- Detent for a door latch: it must hold a sliding rod at both ends of its 16 mm stroke and let a hand push it over.
- Datum: pawl pivot; x right, y up, mm.
- Pivot: a shoulder screw, 5.5 in diameter and 5.1 long, shared with a 0.8 washer.
- Rod: slides along y, its edge at x −11. A tooth on that edge is 20 long and 6 high; its crest moves between y −43 and −27.
- Spring: hangs between two 4 mm pins, 56 apart. The fixed pin is at (20, −56). It pulls with 50 to 58 N.
- No grease after assembly; dry, inside a door.
- 1,500 a year.

To hold both ends alike, the nose must meet the tooth's crest at mid-stroke, so it sits at y −35. The rest follows from the spring: its upper pin lies at (20, 0), a lever of 20 mm. At the ends of the stroke the spring is shortest and pulls with 50 N, so the nose presses with 50 × 20 / 35 = 29 N. On the tooth's 6-in-10 flank that holds the rod with about 17 N before friction. Near the crest the spring reaches 58 N and the nose 33 N, so the push rises to about 20 N, which a hand on the latch easily overcomes.

The pawl is a flat bell crank, laser-cut from 4 mm stainless 304. With the washer it leaves 0.3 mm of play under the screw's head. Stainless needs no plating, which would wear off at the nose and in the bore.

The arm, 7 mm wide, runs straight down from the pivot, and only the rounded nose reaches sideways. This keeps the arm 1.5 mm clear of the crest as the tooth passes. The bore is 5.7 mm, and the spring's pin presses into a 4 mm hole.

The part in OpenSCAD (millimetres):

```openscad
// Pawl.

$fn = 96;

ROD_T = 4;
PIN = 4;
NOSE = [-6.3, -35];
PAWL_ARM = 20;

module slot(from, to, width) {
    hull() {
        translate(from) circle(d = width);
        translate(to) circle(d = width);
    }
}

linear_extrude(ROD_T)
    difference() {
        union() {
            circle(6);
            slot([0, 0], [0, NOSE[1]], 7);  // the arm stands clear of the tooth
            slot([0, NOSE[1]], NOSE, 6);
            slot([0, 0], [PAWL_ARM, 0], 10);
        }
        circle(2.85);
        translate([PAWL_ARM, 0]) circle(d = PIN);
    }
```
